Body of a radio-controlled glider with a pusher propeller; it joins wing, tail, motor and electronics. Datum: nose tip; y aft, z up from the ground, mm.

- Wing sleeve, slid in from the left: section y 275–441, underside z 138, 17 thick; outside larger by 2.0 at the left wall, 1.4 at the right.
- Inside, loaded from above: battery 34 × 72 × 22, board 50 × 96.
- Motor: y 441, z 164. Propeller tips reach down to z 102 near y 514.
- Landing gear: 26 wide, seat z 63, M3 at x ±10, y 210; 150 N a foot, which a 3 mm plywood plate, 52 wide and glued on the seat's inside, spreads into both sides.
- Tail on top at z 92: tenon y 806–836, 9 wide. Rods leave at left, y 806–836, z 78–81, and on top, x −8, y 800–845.
- Insets: scoops 28 × 11 (y 68, z 95, both sides); hatch 19 × 59 (y 578); left USB body 9 × 5.6 (y 255, z 136), lamp 3 (y 256, z 111); top lead plug (y 349).
- Length at most 1,100.
- 5,000 a year, light.

A long, closed, light body with a wide pod and a slim boom suits blow moulding, and 5,000 a year pays for the mould. The material is ABS with a 0.88 mm wall.

The pod is 66 mm wide, enough for the 50 mm board and its leads. The boom tapers from 36 to 22 mm. Its top runs level at z 92, which seats the tail and stays 10 mm under the propeller.

A blown belly is round, so a channel with a flat roof at z 63 crosses it. The gear bears there over its full width.

The openings are routed afterwards. The cockpit and motor bay have 4 mm corners for the cutter. The scoops, the hatch and the wing sleeve get 0.15 mm of play all round. The left wing hole is larger than the right, so the tapered sleeve slides through and closes both. The rudder rod's slot is 48 × 3 mm, long enough to feed the wire in at a shallow angle without bending it permanently.

The model, in CadQuery:

```python
"""Fuselage."""

import math
import cadquery as cq

WALL = 0.88
POD = (
    (0, 1.5, 101.5, 103, 104.5, 2, 2),
    (0.5, 6, 96.5, 103, 109.5, 2, 2),
    (4, 11.5, 91, 103, 115.5, 2.1, 2.1),
    (11, 16, 85, 103, 120.5, 2.2, 2.2),
    (22, 20.5, 79, 102, 126, 2.3, 2.4),
    (40, 25.5, 72, 102, 134, 2.4, 2.6),
    (65, 29, 65, 101, 143, 2.5, 2.8),
    (100, 31.5, 59, 100, 153, 2.6, 3),
    (140, 32.5, 54, 100, 162, 2.8, 3.2),
    (185, 33, 52, 100, 169, 3, 3.4),
    (230, 32.5, 52, 99, 173, 3, 3.4),
    (275, 31, 55, 98, 174, 3, 3.2),
    (320, 29, 58, 96, 174, 3, 3),
    (358, 26.5, 60, 94, 174, 3.1, 3),
    (385, 25, 61, 92, 174, 3.1, 2.9),
    (403, 24, 61, 90, 174, 3.2, 2.8),
    (418, 23, 61, 89, 179, 3.4, 2.8),
    (430, 22, 61, 88, 185, 3.6, 2.8),
)
BOOM = (
    (440, 21.5, 61, 87, 182, 3.8, 2.7),
    (447, 21, 61, 86, 165, 3.8, 2.7),
    (451, 20.5, 61, 85, 143, 3.4, 2.7),
    (455, 20, 61, 84, 120, 3, 2.6),
    (462, 19.5, 61, 82, 101, 2.8, 2.6),
    (476, 19, 61, 79, 92, 2.6, 2.6),
    (500, 18, 61, 77, 92, 2.6, 2.5),
    (545, 17, 61.5, 77, 92, 2.6, 2.5),
    (620, 16, 62, 77, 92, 2.6, 2.5),
    (700, 15.5, 62.5, 77.5, 92, 2.6, 2.5),
    (780, 14.5, 63, 78, 92, 2.6, 2.5),
    (830, 13, 65, 78.5, 92, 2.6, 2.5),
    (865, 11, 69, 80.5, 92, 2.6, 2.5),
)
FUSELAGE = POD + BOOM
BOOM_TOP = BOOM[-1][4]
SPINE_Z = POD[12][4]
ROUTER_R = 4  # inside corners of the large openings
SILL_Z = 139.5  # rim of the cockpit, under the canopy
COCKPIT = ((40, 190), (40, SILL_Z), (220, SILL_Z), (292, 190))
MOTOR_BAY = ((410, 200), (410, 176), (440, 152.5), (470, 141), (470, 200))
GEAR_Y, GEAR_Z = 210, 63
GEAR_BAY_L, GEAR_BAY_R, GEAR_BAY_SLOPE = 30, 4, 45  # a channel across the belly; the landing gear bears on its roof
PORT_Y = 255
PORT_Z = 136
PORT_HOLE = (9.6, 6.4)
LAMP_Y, LAMP_Z, LAMP_HOLE = 256, 111, 3.05
SCOOP_Y = 68
SCOOP_Z = 95
SCOOP_L = 28
SCOOP_H = 11
HATCH_Y = 578
HATCH_L = 59
HATCH_W = 19
LEAD_HOLE_Y, LEAD_HOLE_L, LEAD_HOLE_W = 349, 11.5, 5  # passes the plug of the satellite receiver on top of the pod
INSET_PLAY = 0.15  # round the mouldings that are glued into routed openings
ROD_SLOT_W = 4
RUDDER_EXIT_X, RUDDER_EXIT_YS = -8, (800, 845)  # under the tailplane; long enough to feed the rod into its tube without a set
WING_Z, WING_LE, WING_TE, WING_T = 138, 275, 441, 17  # flat underside; edges and thickness at the root
EDGE_T = 3.2  # thickness of the wing's trailing edge
UPPER = ((1, 0.11), (0.9, 0.27), (0.8, 0.43), (0.7, 0.59), (0.6, 0.75), (0.5, 0.88), (0.4, 0.97), (0.3, 1), (0.2, 0.97), (0.12, 0.87), (0.06, 0.71), (0.02, 0.53))
NOSE = ((0, 0.3), (0.008, 0.17), (0.028, 0.06), (0.055, 0.012), (0.085, 0))
SLEEVE_OUT = 1.7
SLEEVE_DRAFT = 0.6
SLEEVE_WALL_X = 25
TAIL_Z = 97
ELEVATOR_Y = 877
HINGE_OFF = 1  # the tail's hinges lie off the middle plane, toward the horn
TENON_FROM = 806
TENON_TO = 836
TENON_W = 9.2
HORN_WEB = 3
HORN_REACH = 12
CLEVIS_L = 15
ROD_BEND_R = 6
ROD_TAIL_Y, ROD_TAIL_Z = 792, 76.5
M3_CLEAR = 3.4
GEAR_BOLT_X = 10
SIDES = (1, -1)  # left, right


def tan(degrees):
    return math.tan(math.radians(degrees))


def polar(length, degrees):
    return length * math.cos(math.radians(degrees)), length * math.sin(math.radians(degrees))


def station(rows, s):
    """The faired lines at s, counted in rows."""
    k = min(int(s), len(rows) - 2)
    t = s - k
    run = [[2 * a - b for a, b in zip(rows[0], rows[1])], *rows, [2 * a - b for a, b in zip(rows[-1], rows[-2])]]
    weights = ((1 - t) ** 3, 3 * t**3 - 6 * t * t + 4, -3 * t**3 + 3 * t * t + 3 * t + 1, t**3)
    return [sum(w * v for w, v in zip(weights, column)) / 6 for column in zip(*run[k : k + 4])]


def skin_point(rows, s, angle, grow=0):
    """A point of the skin, at an angle round from its left side, moved outward by grow."""
    if grow:
        along = skin_point(rows, min(s + 0.01, len(rows) - 1), angle) - skin_point(rows, max(s - 0.01, 0), angle)
        around = skin_point(rows, s, angle + 0.5) - skin_point(rows, s, angle - 0.5)
        return skin_point(rows, s, angle) + along.cross(around).normalized() * grow
    y, half, keel, widest, top, above, below = station(rows, s)
    u, v = polar(1, angle)
    power = above if v > 0 else below
    r = (abs(u) ** power + abs(v) ** power) ** (-1 / power)
    return cq.Vector(half * r * u, y, widest + r * v * (top - widest if v > 0 else widest - keel))


def skin(rows, grow=0):
    """The solid inside the skin. A body that is drawn smaller than the skin runs out past its open rear end."""
    last = len(rows) - 1
    count, sections = 32, []
    for step in range(2 * last + 1):
        points = [skin_point(rows, step / 2, 360 * (k - 5) / count, grow) for k in range(count)]
        if step in (0, 2 * last):
            y = rows[last][0] - min(grow, 0) if step == 2 * last else sum(p.y for p in points) / count
            points = [cq.Vector(p.x, y, p.z) for p in points]
        curve = cq.Edge.makeSpline(points, periodic=True, parameters=list(range(count + 1)))
        sections.append(cq.Wire.assembleEdges([curve]))
    return cq.Workplane(obj=cq.Solid.makeLoft(sections))


def side_view(corners, radius, reach=60):
    """A prism right across the aircraft, from its corners (y, z) seen from the side."""
    return cq.Workplane("YZ", origin=(-reach, 0, 0)).polyline(corners).close().extrude(2 * reach).edges("|X").fillet(radius)


def root_section(grow):
    """The wing's section at the root, moved outward by grow."""
    chord, blunt = WING_TE - EDGE_T / 2 - WING_LE, EDGE_T - UPPER[0][1] * WING_T
    points = [cq.Vector(0, WING_LE + chord * u, WING_Z + v * WING_T + blunt * u**4) for u, v in UPPER]
    points += [cq.Vector(0, WING_LE + chord * u, WING_Z + v * WING_T) for u, v in NOSE]
    runs = [-math.sqrt(u) for u, _ in UPPER] + [math.sqrt(u) for u, _ in NOSE]
    ways = [(points[1] - points[0]) * (1 / (runs[1] - runs[0])), cq.Vector(0, 2 * runs[-1] * chord, 0)]
    curve = cq.Edge.makeSpline(points, tangents=ways, parameters=runs, scale=False)
    points = [p + curve.tangentAt(run, mode="parameter").cross(cq.Vector(1, 0, 0)) * grow for p, run in zip(points, runs)]
    curve = cq.Edge.makeSpline(points, tangents=ways, parameters=runs, scale=False)
    heel = cq.Vector(0, WING_LE + chord, WING_Z - grow)
    return cq.Wire.assembleEdges(
        [
            curve,
            cq.Edge.makeLine(curve.endPoint(), heel),
            cq.Edge.makeThreePointArc(heel, cq.Vector(0, WING_TE + grow, WING_Z + EDGE_T / 2), curve.startPoint()),
        ]
    )


TAIL_HORN_FACE = HINGE_OFF - HORN_WEB / 2


def elevator_rod(y):
    """A point (y, z) of the elevator rod's slanted part, seen from the side."""
    end_y = ELEVATOR_Y - CLEVIS_L - ROD_BEND_R
    end_z = TAIL_Z - HINGE_OFF + TAIL_HORN_FACE - HORN_REACH
    return y, ROD_TAIL_Z + (end_z - ROD_TAIL_Z) * (y - ROD_TAIL_Y) / (end_y - ROD_TAIL_Y)


def gear_bay(grow=0):
    length, roof, run = GEAR_BAY_L + 2 * grow * tan(GEAR_BAY_SLOPE / 2), GEAR_Z + grow, 30
    front, back = GEAR_Y - length / 2, GEAR_Y + length / 2
    foot = roof - run * tan(GEAR_BAY_SLOPE)
    return side_view(((front - run, foot), (front, roof), (back, roof), (back + run, foot)), GEAR_BAY_R + grow)


def sleeve_section(x):
    """The sleeve's outside tapers from left to right, so that it slides in through both walls."""
    return SLEEVE_OUT + x * tan(SLEEVE_DRAFT)


def wing_hole(side):
    section = root_section(sleeve_section(side * SLEEVE_WALL_X) + INSET_PLAY)
    return cq.Workplane(obj=cq.Solid.extrudeLinear(section, [], cq.Vector(side * 60, 0, 0)))


outer, room = skin(FUSELAGE).cut(gear_bay()), skin(FUSELAGE, -WALL).cut(gear_bay(WALL))
shell = outer.cut(room)
for bay in (COCKPIT, MOTOR_BAY):
    shell = shell.cut(side_view(bay, ROUTER_R))
for side in SIDES:
    shell = shell.cut(wing_hole(side))

gear_bolts = (
    cq.Workplane("XY", origin=(0, GEAR_Y, GEAR_Z - 3))
    .rarray(2 * GEAR_BOLT_X, 1, 2, 1)
    .circle(M3_CLEAR / 2)
    .extrude(6)
)

# cooling inlets, both sides
scoops = (
    cq.Workplane("YZ", origin=(-40, SCOOP_Y, SCOOP_Z))
    .rect(SCOOP_L + 2 * INSET_PLAY, SCOOP_H + 2 * INSET_PLAY)
    .extrude(80)
    .edges("|X")
    .fillet(2)
)

# left side: service port, status lamp, exit of the elevator rod
port = cq.Workplane("YZ", origin=(0, PORT_Y, PORT_Z)).rect(*PORT_HOLE).extrude(40).edges("|X").fillet(1.5)
lamp = cq.Workplane("YZ", origin=(0, LAMP_Y, LAMP_Z)).circle(LAMP_HOLE / 2).extrude(40)
(y0, z0), (y1, z1) = elevator_rod(806), elevator_rod(836)
elevator_exit = (
    cq.Workplane("YZ", origin=(0, (y0 + y1) / 2, (z0 + z1) / 2))
    .slot2D(math.hypot(y1 - y0, z1 - z0) + ROD_SLOT_W, ROD_SLOT_W, math.degrees(math.atan2(z1 - z0, y1 - y0)))
    .extrude(40)
)

# top of the boom: hatch, fin tenon, exit of the rudder rod
hatch = (
    cq.Workplane("XY", origin=(0, HATCH_Y, BOOM_TOP - 11))
    .rect(HATCH_W + 2 * INSET_PLAY, HATCH_L + 2 * INSET_PLAY)
    .extrude(15)
    .edges("|Z")
    .fillet(2)
)
tenon = (
    cq.Workplane("XY", origin=(0, (TENON_FROM + TENON_TO) / 2, BOOM_TOP - 11))
    .rect(TENON_W, TENON_TO - TENON_FROM + 3)
    .extrude(15)
    .edges("|Z")
    .fillet(1.5)
)
rudder_exit = (
    cq.Workplane("XY", origin=(RUDDER_EXIT_X, sum(RUDDER_EXIT_YS) / 2, BOOM_TOP - 11))
    .slot2D(RUDDER_EXIT_YS[1] - RUDDER_EXIT_YS[0] + ROD_SLOT_W - 1, ROD_SLOT_W - 1, 90)
    .extrude(15)
)

lead_hole = (
    cq.Workplane("XY", origin=(0, LEAD_HOLE_Y, SPINE_Z - 5))
    .slot2D(LEAD_HOLE_L, LEAD_HOLE_W, 90)
    .extrude(10)
)

for opening in (gear_bolts, scoops, port, lamp, elevator_exit, hatch, tenon, rudder_exit, lead_hole):
    shell = shell.cut(opening)

result = shell
```
